This is the inner, fixed length of a drone's arm, which carries up to 610 N of upward thrust acting 1275 mm from the hub's centre, outdoors in rain. Measured from that centre, two clamps with 57.2 mm bores, each 14 mm long, hold it at 215 and 384 mm, and a hinge sleeve with a 57.3 mm bore slips over its outer end, with the seat's floor at 630 mm. A 5 mm screw from above at 215 mm and a 4 mm screw from each side at 595 mm must keep it from turning or sliding, a loose coil of leads 47 mm across lies inside, and 600 are needed a year.

The bending moment peaks at the outer clamp: 610 N x 0.89 m is about 545 N m. A 57.15 mm tube with a 1.2 mm wall has a section modulus of 2890 mm³, so it sees 190 MPa, which 7075-T6 carries with more than twice in hand. Its 54.75 mm bore clears the coil.

It is plain tube, sawn to 428 mm, drilled and anodised. It starts at 202 mm, 6 mm inside the inner clamp, and ends on the sleeve's floor.

The holes are 0.1 mm over their screws, so the arm can hardly twist. They sit where bending hurts least. The side holes lie at mid-height, on the neutral axis, and the single top hole is at the inner clamp, where the moment has run out.

CAD program (CadQuery, mm):

```python
"""Stub tube."""

import cadquery as cq

FOLD_R = 640
TUBE_D, TUBE_WALL = 57.15, 1.2
PIN_PLAY, SLEEVE_PIN_X = 0.1, 45  # screws that stand in holes of the tubes set and keep the direction of each arm's thrust
STUB_START = 202
TUBE_BORE = TUBE_D - 2 * TUBE_WALL
CLAMP_STATIONS = (215, 384)
SLEEVE_STOP = 10

start = STUB_START
end = FOLD_R - SLEEVE_STOP

tube = (
    cq.Workplane("YZ", origin=(start, 0, 0))
    .circle(TUBE_D / 2)
    .circle(TUBE_BORE / 2)
    .extrude(end - start)
)
sleeve_pin_holes = (
    cq.Workplane("XZ", origin=(FOLD_R - SLEEVE_PIN_X, 0, 0))
    .circle((4 + PIN_PLAY) / 2)
    .extrude(TUBE_D, both=True)
)
stub_pin_hole = (
    cq.Workplane("XY", origin=(CLAMP_STATIONS[0], 0, TUBE_D / 2))
    .circle((5 + PIN_PLAY) / 2)
    .extrude(-5)
)

result = tube.cut(sleeve_pin_holes).cut(stub_pin_hole)
```
